Last gear and output shaft of a steering servo, in damp air. Heights are from the housing's deck.

- Driven 2.4:1 by a pinion at 11.05 mm centres: 10 teeth, module 0.65, 25 degrees, shift +0.2, z2.4 to 7.8.
- Two 6 x 10 x 3 bearings. The lower, z2 to 5, has its inner ring on a fixed journal. The upper, z11.55 to 14.55, has its outer ring fixed.
- A potentiometer shaft comes up through the journal to z9.2: 3 mm, flats 2.2 apart from z5, slit so that it springs. It must follow without play.
- Steering arm: standard 25-tooth, 5.9 mm spline, z15.9 to 20.3, held by a 2.6 mm self-tapping screw.
- Fixed blocks, radius 5.4 to 8, z8.6 upward, have faces 115 degrees either side of the point opposite the pinion. Travel must end at 100.
- Above that pinion, its wheel: radius 7.6, z7.8 to 11.25.

Loads: 0.64 N m, and 32 N sideways at z20.3. Yearly need: 50,000.

One moulding in PA6 with 30% glass carries teeth, shaft, spline and stop, so no joint has to pass the torque.

The wheel has 24 teeth of module 0.65 and is 5.5 mm wide. Its teeth carry 0.64 / 0.0078 = 82 N. Large root arcs run tangent into the flanks to lower the stress there.

The lower bearing's outer ring is pressed into the wheel's underside, against crush ribs. The upper inner ring slips onto a 5.97 mm shaft with 0.2 mm of end play.

Above the lower bearing, an oblong socket narrows with its draft and closes the slit shaft's tip, which takes out the play.

A lug 30 degrees wide meets the blocks at 100 degrees each way. The arm screw's pilot is 2.2 mm and 9 mm deep. At the spline's foot, 640 N mm on the 5.3 mm root section, less the screw's hole, gives about 23 MPa of shear.

Three gates sit in dimples under the wheel.

CAD program (CadQuery, mm):

```python
"""Output gear."""

import math
import cadquery as cq

DRAFT = 0.6
LEAD_IN = 0.3  # chamfers for assembly
CRUSH, CRUSH_R = 0.1, 0.5  # interference across the crush ribs of a moulded seat, and their radius
PRESSURE_ANGLE = 25
WHEEL_4 = (0.65, 24, -0.2, 0.05, 1, 1.15, 0.43)  # module, count, shift, thinning, addendum, dedendum, root
WHEEL_4_Z = (2, 7.5)
END_PLAY = 0.2
DIMPLE_D, DIMPLE_DEPTH, GATES = 1.4, 0.3, 3  # each moulded gear has its gates in a ring of dimples
GATE_R = 6.25
SPLINE_D, SPLINE_ROOT_D, SPLINE_TEETH, SPLINE_Z = 5.9, 5.3, 25, (15.9, 20.3)  # 25T standard servo spline
ARM_SCREW_D, ARM_SCREW_DEPTH = 2.2, 9  # pilot for the arm's 2.6 self-tapping screw
BEARING_BORE, BEARING_D, BEARING_W = 6, 10, 3  # MR106ZZ
OUTER_RING_BORE = 8.8
SHOULDER_D = 6.6
RELIEF = 0.2
LOWER_BEARING_Z = WHEEL_4_Z[0]
UPPER_BEARING_Z = 11.55
SEAT_BORE = BEARING_D - 0.02  # the outer rings are pressed in; the crush ribs grip where the bore comes larger
JOURNAL_D = BEARING_BORE - 0.03  # the inner rings slip on
LUG_ANGLE, LUG_R, LUG_H = 30, 6.8, 3.5
POT_SHAFT_D = 3
POT_FLATS = 2.2
POT_SHAFT_TOP = 9.2
KEY_MOUTH = POT_FLATS + 0.02


def tan(degrees):
    return math.tan(math.radians(degrees))


def polar(radius, angle):
    return radius * math.cos(angle), radius * math.sin(angle)


def level(z):
    """A horizontal workplane at height z."""
    return cq.Workplane("XY", origin=(0, 0, z))


def turned(*points):
    """The half section through (radius, height) points, revolved about Z."""
    return cq.Workplane("XZ").polyline(points).close().revolve(360, (0, 0, 0), (0, 1, 0))


def crush_ribs(z0, z1):
    """Six ribs along the seat of a bearing's outer ring."""
    return level(z0).polarArray((BEARING_D - CRUSH) / 2 + CRUSH_R, 30, 360, 6).circle(CRUSH_R).extrude(z1 - z0)


def tooth_outline(teeth, z):
    """Involute teeth with round roots at height z; the first tooth stands on +X."""
    module, count, shift, thinning, addendum, dedendum, root = teeth
    pitch_r, alpha, step = module * count / 2, math.radians(PRESSURE_ANGLE), 2 * math.pi / count
    base_r, tip_r, root_r = pitch_r * math.cos(alpha), pitch_r + module * (addendum + shift), pitch_r - module * (dedendum - shift)
    on_base = (math.pi / 2 + 2 * shift * math.tan(alpha) - thinning / module) / count + math.tan(alpha) - alpha
    foot, tip = (math.sqrt((r / base_r) ** 2 - 1) for r in (max(base_r, root_r + root * module), tip_r))
    parts = 4 if count < 30 else 2  # a flank is two arcs where it curves much, else one
    rolls = [math.sqrt(foot**2 + (tip**2 - foot**2) * (k / parts) ** 1.3) for k in range(parts + 1)]
    flank = [(base_r * math.hypot(1, roll), on_base - roll + math.atan(roll)) for roll in rolls]
    stations = [*[(r, -a) for r, a in flank], (tip_r, 0), *flank[::-1], (root_r, step / 2), (flank[0][0], step - flank[0][1])]
    outline = level(z).moveTo(*polar(*stations[0]))
    for k in range(count):
        points = [polar(r, k * step + a) for r, a in stations]
        for i in range(1, len(points), 2):
            outline = outline.threePointArc(points[i], points[i + 1])
    return outline.close()


def spline_outline(z):
    half = math.pi / SPLINE_TEETH
    corners = [(SPLINE_ROOT_D, -0.8), (SPLINE_D, -0.25), (SPLINE_D, 0.25), (SPLINE_ROOT_D, 0.8)]
    return level(z).polyline([polar(d / 2, (2 * k + part) * half) for k in range(SPLINE_TEETH) for d, part in corners]).close()


shaft, seat, spline, top = JOURNAL_D / 2, SEAT_BORE / 2, SPLINE_D / 2, SPLINE_Z[1]
seat_top = LOWER_BEARING_Z + BEARING_W
web = seat_top + 2 * RELIEF

# Spline, with a lead-in for the arm and the upper bearing
gear = spline_outline(SPLINE_Z[0]).extrude(top - SPLINE_Z[0], taper=DRAFT)
gear = gear.cut(turned((spline - 0.5, top), (shaft, top - 0.55), (shaft, top)))

# Shaft, whose shoulder stands the end play under the upper bearing, and wheel
shoulder, seat_end = UPPER_BEARING_Z - END_PLAY, UPPER_BEARING_Z + BEARING_W
gear = gear.union(
    turned(
        (0, WHEEL_4_Z[1]),
        (SHOULDER_D / 2 + (shoulder - WHEEL_4_Z[1]) * tan(DRAFT), WHEEL_4_Z[1]),
        (SHOULDER_D / 2, shoulder),
        (shaft, shoulder),
        (shaft, seat_end),
        (spline + 0.01, SPLINE_Z[0]),
        (0, SPLINE_Z[0]),
    )
)
gear = gear.union(tooth_outline(WHEEL_4, WHEEL_4_Z[0]).extrude(WHEEL_4_Z[1] - WHEEL_4_Z[0]))
gear = gear.edges(cq.selectors.NearestToPointSelector((0, 0, WHEEL_4_Z[1]))).fillet(RELIEF)

# Travel stop lug
side = math.radians(LUG_ANGLE / 2)
lug = (
    level(WHEEL_4_Z[1])
    .moveTo(*polar(shaft, -side))
    .lineTo(*polar(LUG_R, -side))
    .threePointArc((LUG_R, 0), polar(LUG_R, side))
    .lineTo(*polar(shaft, side))
    .threePointArc((shaft, 0), polar(shaft, -side))
    .close()
    .extrude(LUG_H, taper=DRAFT)
)
gear = gear.union(lug)

# Lower bearing seat, whose shoulder touches the outer ring only
gear = gear.cut(
    turned(
        (0, LOWER_BEARING_Z),
        (seat + LEAD_IN, LOWER_BEARING_Z),
        (seat, LOWER_BEARING_Z + LEAD_IN),
        (seat, seat_top),
        (OUTER_RING_BORE / 2, seat_top),
        (OUTER_RING_BORE / 2 - RELIEF, web),
        (0, web),
    )
)
gear = gear.union(crush_ribs(LOWER_BEARING_Z + LEAD_IN, seat_top))

# The dimples keep the gates' scars under the face
dimples = level(WHEEL_4_Z[0]).polarArray(GATE_R, 0, 360, GATES).circle(DIMPLE_D / 2).extrude(DIMPLE_DEPTH, taper=10)
gear = gear.cut(dimples)

# Oblong socket for the potentiometer. Its draft closes the tip of the slit shaft, which leaves the feedback no play
for grow, depth, draft in ((0, POT_SHAFT_TOP + 2 * RELIEF - web, DRAFT), (LEAD_IN, 2 * LEAD_IN, 45)):
    oblong = cq.Sketch().circle(POT_SHAFT_D / 2 + 0.1 + grow).rect(KEY_MOUTH + 2 * grow, BEARING_BORE, mode="i")
    gear = gear.cut(level(web).placeSketch(oblong).extrude(depth, taper=draft))

# The arm screw's hole
screw, screw_end = ARM_SCREW_D / 2, top - ARM_SCREW_DEPTH
gear = gear.cut(turned((0, top), (screw, top), (screw - ARM_SCREW_DEPTH * tan(0.5), screw_end), (0, screw_end)))
gear = gear.cut(turned((0, top), (screw + LEAD_IN, top), (screw - LEAD_IN, top - 4 * LEAD_IN), (0, top - 4 * LEAD_IN)))

result = gear
```
